Three rollers of a peristaltic pump are carried between two equal end pieces on a common shaft. This is the end piece. The datum is the shaft's axis.

- The shaft's seat is 18.04 mm across, with a shoulder on the roller side. It is 3.04 mm long: a 0.6 mm relief at the shoulder, then 2.44 mm of knurl.
- Three roller pins with 5.02 mm ends stand on a 26 mm radius, 120° apart. They must be held tight.
- The rollers reach out to 36 mm radius, and a fixed track lies at 39.6 mm. A tube pressed to 3.6 mm lies between them and may wander sideways; this piece must not rub it. The tube is 14.4 mm across with 2.4 mm walls. Clamps hold it midway between the two end pieces, which stand 34.2 mm apart.
- Up to 73 N on one pin hole, and a share of 1.5 N m, both ways at up to 600 rpm.
- It gets wet with water and ethanol. 4,000 a year.

It is a flat disc, so I cut it by laser from stainless 304 sheet, which resists the wet. The sheet is 3.04 mm thick, the length of the seat.

Laser edges are too rough for press fits. The holes are cut small and reamed to 18 and 5 mm, which gives 0.04 mm of interference on the shaft and 0.02 mm on the pins. The pressure in a pin hole is then only 73 / (5 x 3.04) = 4.8 MPa from the load.

The outside is 70 mm across. That leaves 6.5 mm of metal beyond each pin hole, yet the rim lies 1 mm inside the rollers' reach. The space to the track is 4.6 mm, which is too little for the tube to wander over the rim: past the roller's end nothing squeezes it, its two walls alone take 4.8 mm, and it would rub. What keeps it clear is the room at its sides. Squeezed to 3.6 mm, it spreads to about π x 12 x 2.4 / 3.6 = 25.1 mm, which leaves (34.2 - 25.1) / 2 = 4.5 mm on each side. It may wander that far and no further. The disc is the same on both faces and can't be fitted wrongly.

The part in FreeCAD (millimetres):

```python
"""Rotor flange."""

import FreeCAD as App
import Part
from FreeCAD import Vector
from math import cos, radians, sin

ROLLERS = 3
ROLLER_R = 26
FLANGE_D = 70
FLANGE_T = 3.04
FLANGE_BORE = 18
PIN_D = 5
ROLLER_AT = [(-ROLLER_R * sin(radians(a)), ROLLER_R * cos(radians(a))) for a in range(0, 360, 360 // ROLLERS)]

disc = Part.makeCylinder(FLANGE_D / 2, FLANGE_T)
disc = disc.cut(Part.makeCylinder(FLANGE_BORE / 2, FLANGE_T + 2, Vector(0, 0, -1)))
for x, y in ROLLER_AT:
    disc = disc.cut(Part.makeCylinder(PIN_D / 2, FLANGE_T + 2, Vector(x, y, -1)))

result = disc
Part.show(result)
```
